The branch guard of a mower stands on legs outboard of the frame. At the front this part carries a leg's foot inward to a bolted plate.

- Leg: upright tube, 28.6 mm across the machine, 50.8 mm along it, wall 2 mm. Its axis lies 96.7 mm outboard of the plate's centre. It ends in a 45° mitre at the height of the plate's centre and is welded on.
- Plate: 50 mm wide and 120 mm high, upright, with its front face level with the leg's rear face. Its two M8 flange bolts are 86 mm apart, one above the other, and must stay free for a socket.
- Cap: 1.9 mm sheet, welded on to close this part's inboard end. Its outer face stands 72 mm inboard of the plate's centre.
- Load: 1 kN downward through the leg.
- Water must not collect at the joint with the leg. One design for both sides, 600 a year.

A mitre closes cleanly only between equal sections, so the stub is the same 50.8 × 28.6 × 2 mm S235 tube as the leg, lying flat. It is sawn square at one end and at 45° at the other. The corner needs no end plate and leaves no open pocket for water.

Lying flat, the tube is 28.6 mm high and passes between the two bolts with nearly 20 mm to spare beside each bolt's flange. Its rear side lies against the plate and is welded across the full 50 mm.

The leg's load acts 72 mm outside the plate's edge: 1 kN gives 72 N·m and 26 MPa. The stub is 181 mm long on its lower, longer side, and runs on inboard of the plate. The section is symmetrical fore and aft, so the same piece turned round fits the other side.

The model, in OpenSCAD:

```openscad
// Front stub, as it lies on the machine's left.
//
// The origin is where its axis meets the leg's, 96.7 outboard of the plate's centre; x points outboard, y to the rear, z up.
// HOOP_X (the leg's outboard face) and STUB_END (the cap's outer face) are measured from the machine's middle; SKIN is the cap's thickness.

$fn = 96;

SKIN = 1.9;
TUBE_R = 3;  // radius of the tube's outside corners
HOOP = 28.575;
HOOP_WALL = 2;
LEG_DEEP = 50.8;
HOOP_X = 608;
STUB_END = 425;

end = STUB_END + SKIN;

module rounded_rectangle(w, h, r) {
    offset(r = r)
        square([w - 2 * r, h - 2 * r], center = true);
}

module tube_section(w, h, wall) {
    difference() {
        rounded_rectangle(w, h, TUBE_R);
        rounded_rectangle(w - 2 * wall, h - 2 * wall, TUBE_R - wall);
    }
}

// everything above the 45 degree mitre through the origin
module mitre() {
    rotate([90, 0, 0])
        linear_extrude(height = 2 * LEG_DEEP, center = true)
            polygon([[-HOOP, HOOP], [HOOP, -HOOP], [2 * HOOP, -HOOP], [2 * HOOP, HOOP]]);
}

difference() {
    translate([end - HOOP_X + HOOP / 2, 0, 0])
        rotate([90, 0, 90])
            linear_extrude(height = HOOP_X - end + HOOP)
                tube_section(LEG_DEEP, HOOP, HOOP_WALL);
    mitre();
}
```
